A patient's calf rests in a padded support, hung on two straps between the rails of an exercise machine. This part is the stiff layer under the padding. Positions run along the rails from the knee axis, heights from the rails' axes.

- The straps are centred at 96 and 210 mm. They are 30 mm wide and 1.5 mm thick, and hang in an arc of 95 mm radius, lowest 66 mm below the rails.
- The rails lie 120 mm to each side; their strap clips come in to 107 mm.
- A foam liner, 5 mm thick, is glued inside.
- The load is a leg of up to 20 kg.
- It must not creep along the straps in use, yet must come off by hand, without tools, for cleaning.
- No hard edge may face the skin.
- 2,000 a year.

Two straps alone would press on the calf in two bands, so the shell bridges them. It is a trough of 95 mm radius, lying on the straps over their whole arc. A curved ABS wall of 2.5 mm is stiff enough in this shape, and light.

The trough is 54 mm deep and about 170 mm wide at its rim, clear of the clips. The ends slope, and the upper corners are rounded by 5 mm. The liner stops flush with the wall, so rim and ends lie bare to the skin. Left sharp, they would show it a hard edge, about 64 degrees at the outside of the rim. Both edges of the 2.5 mm wall are therefore rounded by 1 mm all the way round, which leaves a flat of about half a millimetre between them.

Hooks under the shell hold it to the straps. Each is 14 mm wide, reaches 6 mm under a strap's edge, and leaves a 1.2 mm gap that pinches the 1.5 mm webbing. A pull on the edge frees it. The far strap is held at both edges. The near one is held only at its inner edge, as the other lies beyond the shell's end. With a pair at each edge, that makes six hooks.

A window above each hook lets the mould form it without slides.

The part in build123d (millimetres):

```python
"""Calf shell."""

from build123d import *

def both(*points):
    """Each (x, y) on the right and on the left."""
    return [(x, side * y) for x, y in points for side in SIDES]


SIDES = (-1, 1)
X = Vector(1, 0, 0)
DRAFT = 1
CALF_CLIPS = (96, 210)
STRAP_W = 30
SUPPORT_R = 95
SUPPORT_T = 2.5
SUPPORT_CORNER = 5
SUPPORT_EDGE = 1  # rounds the wall's edges, which the liner leaves bare to the skin
HOOK_Y, HOOK_W, HOOK_REACH, HOOK_GAP = 45, 14, 6, 1.2  # hooks under the shell pinch the strap's edges, which come out for washing
CALF_HOOKS = [(CALF_CLIPS[0], 1), *both((CALF_CLIPS[1], 1))]
CALF_SUPPORT = [(62, -12), (233, -12), (254, -66), (90, -66)]


def rod(diameter, start, way, length):
    return Solid.make_cylinder(diameter / 2, length, Plane(start, z_dir=way))


def trough(side_view, inset=0):
    return rod(2 * (SUPPORT_R - inset), (side_view[0][0] - 40, 0, side_view[-1][1] + SUPPORT_R), X, 280)


def support_layer(side_view, outer, inner, edge=0):
    """What lies between two depths under a support's outer face; edge rounds it along rim and ends."""
    with BuildPart() as layer:
        with BuildSketch(Plane.XZ) as outline:
            Polygon(*side_view, align=None)
            fillet(outline.vertices().group_by(Axis.Y)[-1], SUPPORT_CORNER)
        extrude(amount=SUPPORT_R, both=True)
        add(trough(side_view, outer), mode=Mode.INTERSECT)
        add(trough(side_view, inner), mode=Mode.SUBTRACT)
        if edge:  # round the two large faces, outside and inside
            fillet(layer.faces().sort_by(SortBy.AREA)[-2:].edges(), edge)
    return layer.part


def hook_blocks(side_view, hooks, start, end, width):
    """Upright blocks that narrow downward, from start to end beyond the straps' edges."""
    bottom = side_view[-1][1]
    with BuildPart() as blocks:
        with BuildSketch(Plane.XY.offset(bottom + 22)):
            with Locations(*both(*[(x + side * (STRAP_W + start + end) / 2, HOOK_Y) for x, side in hooks])):
                Rectangle(end - start, width)
        extrude(amount=-22, taper=DRAFT)
    return blocks.part


def hook_windows(side_view, hooks):
    """The openings through which the mould forms the hooks."""
    return hook_blocks(side_view, hooks, -HOOK_REACH - 1, 0.5, HOOK_W + 2) & trough(side_view, -HOOK_GAP)


side_view = CALF_SUPPORT
hooks = CALF_HOOKS

with BuildPart() as shell:
    add(hook_blocks(side_view, hooks, -HOOK_REACH, SUPPORT_T + 0.5, HOOK_W))
    add(trough(side_view, -HOOK_GAP - SUPPORT_T), mode=Mode.INTERSECT)
    add(trough(side_view, SUPPORT_T / 2), mode=Mode.SUBTRACT)
    add(support_layer(side_view, 0.01, SUPPORT_T, SUPPORT_EDGE))
    add(hook_windows(side_view, hooks), mode=Mode.SUBTRACT)

result = shell.part
```
